A hydraulic wheel motor has to be mounted in a carrier that slides up and down in a steel fork for three ride heights. Design the plate that the motor bolts to.

Take the wheel's axis as datum. The motor's body, 118 mm in diameter, passes through the plate. Its 18 mm flange seats on the tyre side, with four 13.5 mm holes on a 114 mm square, and can be bolted only from that side. Two upright cheeks, each 12 mm thick, are welded on behind, from 70 mm below the axis to 276 above. The fork is 164 mm wide inside, and packings of 1 to 3 mm go on each side of the carrier.

Loads: 7 kN on the wheel, whose middle is 170 mm from the plate, 5 kN sideways at the ground, 305 mm below the axis, and 800 N m of motor torque. 240 a year.

With a 2 mm packing on each side, a fork of 164 mm leaves a plate 160 mm wide. The cheeks sit behind it, flush with its edges, so they and the plate form a channel that takes the wheel's bending.

The plate is 12 mm S355, laser-cut. Since the bolts go in from the tyre side and the cheeks, 11 mm from the bolts' axes, leave no room for a socket behind, the four holes are tapped M12 in a jig. M12 × 30 bolts through the 18 mm flange then engage the full 12 mm, one diameter. Torque loads each bolt with 800 / (4 × 0.0806) = 2.5 kN.

The bore is 118.4 mm, which centres the motor within 0.2 mm. The plate runs from 78 mm below the axis, 21 mm past the lower bolt centres, up to 276 mm, level with the cheeks' tops. An upright slot, 130 × 70 mm, lies above the motor and leaves 46 mm of plate between the two openings.

The model, in CadQuery:

```python
"""Motor plate."""

import cadquery as cq

CARRIER_W = 160
MOTOR_PLATE_T = 12
RIDE_TOP = 256
WHEEL_MOTOR_D, WHEEL_MOTOR_BOLT = 118, 114

result = (
    cq.Workplane("XY")
    .moveTo(0, -78)
    .rect(CARRIER_W, RIDE_TOP + 20 + 78, centered=(True, False))
    .moveTo(0, 0)
    .circle((WHEEL_MOTOR_D + 0.4) / 2)
    .rarray(WHEEL_MOTOR_BOLT, WHEEL_MOTOR_BOLT, 2, 2)
    .circle(12 / 2)
    .moveTo(0, 170)
    .slot2D(130, 70, 90)
    .extrude(MOTOR_PLATE_T)
)
```
